A robot's spray lance is an aluminium tube, 140 mm outside with a 5 mm wall, that must be joined end-on to a square valve manifold and come off for service. Measured from the lance's axis, the manifold's face is 190 × 190 mm and takes four M12 bolts at ±84 mm both ways, through 13.5 mm holes. Seven pipes run from the manifold into the tube; the outermost is 16 mm thick and lies 55 mm off the axis. The lance's weight bends the joint with up to 430 N m, in any direction as the robot rolls the lance, and a quick stop may double that. It works in wet graphite near hot dies. Design the piece between tube and manifold, for 120 lances a year.

Welding is the lightest way to hold a thin tube end-on, so the flange is 6061 like the tube: a milled plate, 200 mm square and 12 mm thick, anodised after welding.

The bore decides whether the pipes pass. The outermost one reaches 55 + 8 = 63 mm from the axis, so a 128 mm bore clears it by 1 mm. That is also 1 mm a side smaller than the tube's inside, so the tube's full wall stands on the plate for the weld. The bolts' play lets plate and manifold shift by up to 1.5 mm against each other, and the tube hides the pipes, so before tightening the fitter sets the plate to stand 5 mm over the manifold's edge on every side.

Four 13.5 mm holes take the bolts. The pull is worst when the lance bends toward a corner: the bolts on that diagonal are 238 mm apart, so at 860 N m one of them takes 860 / 0.238 = 3.6 kN. Its corner then bends over the 49 mm from bolt to tube, which gives about 52 MPa across the plate. Welding softens 6061 to a yield near 100 MPa, so 12 mm leaves a fair margin.

CAD program (CadQuery, mm):

```python
"""Lance flange. x runs along the lance's axis, from the robot's flange; the manifold's face lies at x = 205."""

import cadquery as cq

CLEAR = {3: 3.4, 4: 4.5, 5: 5.5, 6: 6.6, 8: 9, 10: 11, 12: 13.5, 16: 17.5, 20: 22}

PLATE_HALF = 100
MANIFOLD_X = (50, 205)
LANCE_X = (217, 1012)
LANCE_D = 140
LANCE_WALL = 5

half = PLATE_HALF
t = LANCE_X[0] - MANIFOLD_X[1]

plate = (
    cq.Workplane("YZ", origin=(MANIFOLD_X[1], 0, 0))
    .rect(2 * half, 2 * half)
    .extrude(t)
    .edges("|X")
    .fillet(6)
    .faces(">X")
    .workplane(origin=(0, 0, 0))
    .hole(LANCE_D - 2 * LANCE_WALL - 2)
    .faces(">X")
    .workplane(origin=(0, 0, 0))
    .rarray(2 * 84, 2 * 84, 2, 2)
    .hole(CLEAR[12])
)

result = plate
```
